The upper half of a lantern's vaporizer must come off for cleaning, and this part pulls it down on the lower half. Heights are from the lower body's top face. The body carries a male M14x1 thread, 14 mm long downward from that face, and a 90 degree cone seat with a 9.5 mm mouth. The upper half has a nipple, 12.6 mm in diameter, with a flat ledge at 4 mm; above the ledge continues a 9 mm tube. The part is put on the tube before the nipple is brazed on, and stays there. Kerosene at 6 bar proof lifts the joint with 43 N, but tightening with a spanner loads it more. A glass wall stands 13 mm from the axis. It gets hot. Yearly need: 20,000.

A spanner and a glass wall set the outside: hexagon bar, 17 mm across flats, has corners under 10 mm from the axis. It leaves 1.5 mm of wall over the M14 thread. I use free-cutting brass C360, turned from the bar, and blacken it after the brazing, since it is captive by then.

The nut is 14 mm long. Its mouth reaches 7.5 mm below the body's top face, which gives nearly 7 mm of engaged thread. The tapped length runs 1.8 mm past that face, so the thread can't bottom before the cone is tight.

A 13 mm bore clears the nipple by 0.2 mm a side. It ends in a 2.5 mm wall with a 9.4 mm hole, which slides on the tube and bears on the ledge over a ring 1.6 mm wide.

The model, in CadQuery:

```python
"""Union nut. Heights are from the lantern's foot; the lower body's top face is at 141."""

from math import cos, pi
import cadquery as cq

M14 = (14, 1)
BODY_TOP = 141
UNION_AF, UNION_Z, UNION_TOP = 17, 133.5, 147.5
NIPPLE_LEDGE = 145
RISER_D = 9


def core(size):
    """The tapping drill."""
    return round(size[0] - size[1] + 0.01, 1)


def hexagon(af, z0, z1):
    """A length of hexagon bar with chamfered corners."""
    corners = af / cos(pi / 6) + 0.1
    turned = (
        cq.Workplane("XZ")
        .polyline([
            (0, z0),
            (af / 2 - 0.2, z0),
            (corners / 2, z0 + 0.07 * af),
            (corners / 2, z1 - 0.07 * af),
            (af / 2 - 0.2, z1),
            (0, z1),
        ])
        .close()
        .revolve(360, (0, 0, 0), (0, 1, 0))
    )
    bar = cq.Workplane("XY", origin=(0, 0, z0)).polygon(6, af / cos(pi / 6)).extrude(z1 - z0)
    return bar.intersect(turned)


def rod(d, z0, z1):
    return cq.Workplane("XY", origin=(0, 0, z0)).circle(d / 2).extrude(z1 - z0)


result = (
    hexagon(UNION_AF, UNION_Z, UNION_TOP)
    .cut(rod(core(M14), UNION_Z, NIPPLE_LEDGE))
    .cut(rod(RISER_D + 0.4, NIPPLE_LEDGE, UNION_TOP))
    .cut(rod(M14[0], UNION_Z, BODY_TOP + 1.8))
)
```
